Air must not slip past the joint between a robot vacuum's suction duct and its fan. The duct's flat underside, 44 mm across, has a 26 mm hole. The fan's flat top lies 2 mm below it on the same axis, with a 26 mm inlet whose edge is bevelled out to 28.

The fan hangs in a soft rubber mount and trembles at 15,000 rpm. This part must not pass that on to the duct, nor push the fan down hard. The pressure difference is 1,500 Pa. Fine dust gets through the filter in small amounts. Quantity: 60,000 a year.

Something soft has to fill a 2 mm gap whose faces move a little, so this is a foam ring cut from sheet. A flat ring needs only a steel-rule die.

The foam is 3 mm thick and is squeezed by a third. It still fills the gap if the fan sits a few tenths low, and it presses only lightly on the rubber mount. A hard gasket would carry the tremble into the duct.

The hole is 28, the width of the bevelled inlet, so no foam hangs into the air stream. The outside is 42, which stays 1 mm inside the duct's flat face all round. That gives a sealing band 7 mm wide, ample for 1,500 Pa if the foam is a soft grade with closed cells. Open cells would let air and fine dust through the ring itself.

It is glued to the duct and comes away with it when the fan is serviced.

CAD program (build123d, mm):

```python
"""Fan seal."""

from build123d import *

DRAFT = 1
FAN_INLET = 26


def discs(places, d):
    with BuildSketch() as s:
        with Locations(*[p[:2] for p in places]):
            Circle(d / 2)
    return s.sketch


def disc(d, x=0, y=0):
    return discs([(x, y)], d)


def joined(*sketches, less=(), within=None, twin=False):
    """Sketches united, less others; twin repeats them on the other side."""
    with BuildSketch() as s:
        for sketch in sketches:
            add(sketch)
        for sketch in less:
            add(sketch, mode=Mode.SUBTRACT)
        if within:
            add(within, mode=Mode.INTERSECT)
        if twin:
            mirror(about=Plane.XZ)
    return s.sketch


def prism(sketch, z0, z1, angle=DRAFT, on=Plane.XY):
    """The sketch has its size at z0 and narrows by the draft angle toward z1."""
    plane = on.offset(z0)
    way = on.z_dir * (1 if z1 > z0 else -1)
    with BuildPart() as p:
        for face in sketch.faces():
            with BuildPart():
                extrude(plane * face, amount=abs(z1 - z0), dir=way)
                if angle:
                    sides = [f for f in faces() if abs(f.normal_at().dot(way)) < 0.01]
                    draft(sides, Plane(plane.origin, z_dir=way), angle)
    return p.part


def pad(sketch, z0, z1, angle=DRAFT, on=Plane.XY):
    add(prism(sketch, z0, z1, angle, on))


with BuildPart() as p:
    pad(joined(disc(FAN_INLET + 16), less=[disc(FAN_INLET + 2)]), 0, 3, 0)

result = p.part
```
